In a robot's forearm a hollow servo turns a shaft that has its own bearings. A floating bronze slider between them takes up misalignment; this part drives the slider. Datum: the servo's output face, heights away from the servo.

- Servo output: 26 in diameter, bore 8, four M3 threads 7 deep on a 20 circle.
- Slider: 24 in diameter, bore 12, its underside 4.5 up. A slot 5.03 wide and 3 deep crosses that underside.
- The slider floats up to 0.6 further away, and the axes may lie 0.8 apart.
- The surrounding bore is 27.6, on the shaft's axis.
- Arm cables run through the middle.
- Torque: 2 N m rated, 5 peak, in both directions, with little play.
- Demand is 100 a year.

The part needs a flat seat on the servo and two driving dogs, with cables between them. It starts as a turned disc of 25.4. The dogs are then milled on it. A disc of 26, like the servo's output, would just touch the 27.6 bore with axes 0.8 apart. But only M3 screws in 3.4 holes centre the disc on the servo, and they let it sit 0.2 further off, so it could run into the bore by 0.2. At 25.4 it keeps 0.1 clear.

They are the two ends of a bar 21 long and 5 wide, parted by a 10 mm cable bore. In the 5.03 slot that leaves 0.03 of play. They end 7.5 above the servo, at the slot's floor.

At 5 N m each dog pushes with about 5 / 0.0165 = 300 N, on a patch 4.5 × 2.4 when the slider has floated furthest, so roughly 28 MPa. At its root the bending stress is then near 50 MPa. 7075 has ample strength for that, and its hardness helps the sliding faces, which are greased.

The disc is only 2.5 thick. Four M3 button heads stand 1.65 above it, beside the dogs, in the 2 mm left under the slider. They are 5.7 wide and reach 0.15 past the rim of a centred disc, but the servo's threads hold them true, so they clear the bore by 0.15.

The part in CadQuery (millimetres):

```python
"""Oldham hub. The servo's output face lies at z = -19, and z points away from the servo."""

import cadquery as cq

DISC_D = 25.4  # clears the 27.6 bore with the axes 0.8 apart and the disc 0.2 off in its screw holes
HORN_UP = 1
TOOL_PCD = 20
J4_SUNK = 20
DOG = (21, 5)
OLDHAM_BORE = 10
DOG_HUB_Z = (HORN_UP - J4_SUNK, -16.5)
DOG_TOPS = (-11.5, -5.7)
CLEAR = {2: 2.4, 2.2: 2.6, 2.5: 2.9, 2.9: 3.4, 3: 3.4, 4: 4.5, 5: 5.5}

dog = (
    cq.Workplane("XY", origin=(0, 0, DOG_HUB_Z[1]))
    .rect(*DOG)
    .extrude(DOG_TOPS[0] - DOG_HUB_Z[1])
    .edges("|Z")
    .fillet(0.5)
)

hub = (
    cq.Workplane("XY", origin=(0, 0, DOG_HUB_Z[0]))
    .circle(DISC_D / 2)
    .extrude(DOG_HUB_Z[1] - DOG_HUB_Z[0])
    .union(dog)
    .faces("<Z")
    .workplane(origin=(0, 0, 0))
    .hole(OLDHAM_BORE)
    .faces("<Z")
    .workplane(origin=(0, 0, 0))
    .polarArray(TOOL_PCD / 2, 45, 360, 4)
    .hole(CLEAR[3])
)

result = hub
```
